The base of a motor's optical encoder must hold a lamp below a glass disc and a circuit board above it, true to the shaft, at up to 100 °C. Heights count from its mounting face, which has a 23 mm pilot 2 mm high, M3 threads at 25 mm radius (90, 210, 330°) and a 3 mm dowel at 25 mm radius, 180°; a wall round it leaves 63 mm. The disc, 42 mm across, turns at 12.5 mm. The lamp (4.7 mm can, 5.4 × 0.4 mm flange, 5.8 high) sits at 17.5 mm radius, 0°, with its flange at 5.5 mm and its two leads rising to the board at 25.5 mm radius. The board's underside is at 16.2 mm, on three 2.2 mm tapping screws at 26.5 mm radius (30, 150, 270°). Yearly need: 6,000.

Board, lamp and shaft have to keep their places in the heat, so one moulding carries both parts and centres on the pilot. PPS with 40% glass stays stiff at 100 °C, and moulding gives posts and lamp seat in one shot.

The floor is a 2 mm ring, 62 mm across, with a bore 0.08 mm over the pilot and a 13 mm rim that stiffens it. Three 5.2 mm posts end at 16.2 mm and set the board's height. They are tied to the rim, have 1.75 mm holes for the tapping screws, and are cored from below to avoid sink.

The lamp goes in from below, up a tower, until its flange meets a step, and is glued there. Its tip then ends 1.2 mm under the disc. A slot 3.4 mm wide lets the leads out to the side. The 3.1 mm dowel hole fixes the angle.

The model, in CadQuery:

```python
"""Encoder base."""

import math
import cadquery as cq

TIE_R = 47.5
DOWEL_SLIP = 3.1
DOWEL_PLACES = [(TIE_R, 60), (44.5, 68), (25, 180)]  # radius and angle; the last is this part's dowel, the others sit elsewhere in the motor
ENCODER_PILOT_D = 23
BASE_D, BASE_T, BASE_RIM_H = 62, 2, 13
BASE_SCREW_R = 25
BASE_SCREW_ANGLE = 90
BASE_PLAY = 0.08
POST_R, POST_ANGLE, POST_D, POST_H, POST_HOLE = 26.5, 30, 5.2, 16.2, 1.75
TRACK_R, LAMP_Z = 17.5, 5.5  # 512 lines, 0.21 apart, each divided by 512
LAMP_D = 4.7
LAMP_FLANGE_D = 5.4
LAMP_FLANGE_T = 0.4
LAMP_PADS_X = 25.5


def polar(r, degrees):
    return r * math.cos(math.radians(degrees)), r * math.sin(math.radians(degrees))


def bolt_circle(r, count, first):
    return [polar(r, first + k * 360 / count) for k in range(count)]


def cones(points, r0, r1, height):
    """Upright cones standing on z = 0 at the (x, y) points."""
    cone = cq.Solid.makeCone(r0, r1, height)
    return cq.Workplane("XY").pushPoints(points).eachpoint(lambda loc: cone.moved(loc))


BASE_DOWEL = polar(*DOWEL_PLACES[-1])
BASE_SCREWS = bolt_circle(BASE_SCREW_R, 3, BASE_SCREW_ANGLE)
POSTS = bolt_circle(POST_R, 3, POST_ANGLE)
LAMP = [(TRACK_R, 0)]
LAMP_SLOT = (TRACK_R, LAMP_PADS_X + 1.5, 3.4, LAMP_Z - 0.5)  # x from and to, width, height: the way out for the lamp's leads


def lamp_slot():
    x0, x1, wide, high = LAMP_SLOT
    return cq.Workplane("XY").center((x0 + x1) / 2, 0).rect(x1 - x0, wide).extrude(high, taper=2)


r, pilot = BASE_D / 2, (ENCODER_PILOT_D + BASE_PLAY) / 2

base = (
    cq.Workplane("XZ")
    .polyline([
        (pilot, 0.3),
        (pilot + 0.3, 0),
        (r, 0),
        (r - 0.25, BASE_RIM_H),
        (r - 1.75, BASE_RIM_H),
        (r - 2, BASE_T),
        (pilot, BASE_T),
    ])
    .close()
    .revolve(360, (0, 0, 0), (0, 1, 0))
    .edges("%CIRCLE")
    .filter(lambda e: abs(e.radius() - (r - 2)) < 0.01)
    .fillet(0.5)
)

ties = (
    cq.Workplane("XY")
    .polarArray(POST_R + 2.6, POST_ANGLE, 360, 3)
    .rect(2, 4)
    .extrude(BASE_RIM_H, taper=1)
)

part = (
    base
    .union(cones(POSTS, POST_D / 2 + 0.25, POST_D / 2, POST_H))
    .union(ties)
    .union(cones(LAMP, 4.5, 4.2, LAMP_Z + 3.3))
    .cut(cones(LAMP, LAMP_FLANGE_D / 2 + 0.25, LAMP_FLANGE_D / 2 + 0.1, LAMP_Z + LAMP_FLANGE_T))
    .cut(lamp_slot())
    .cut(cones(POSTS, 1.5, 1.35, POST_H - 8))
)

# all holes are drilled down from the height of the post tops
result = (
    part
    .copyWorkplane(cq.Workplane("XY", origin=(0, 0, POST_H)))
    .pushPoints(LAMP).hole(LAMP_D + 0.1)
    .pushPoints(POSTS).hole(POST_HOLE, 6)
    .pushPoints(BASE_SCREWS).hole(3.4)
    .pushPoints([BASE_DOWEL]).hole(DOWEL_SLIP)
)
```
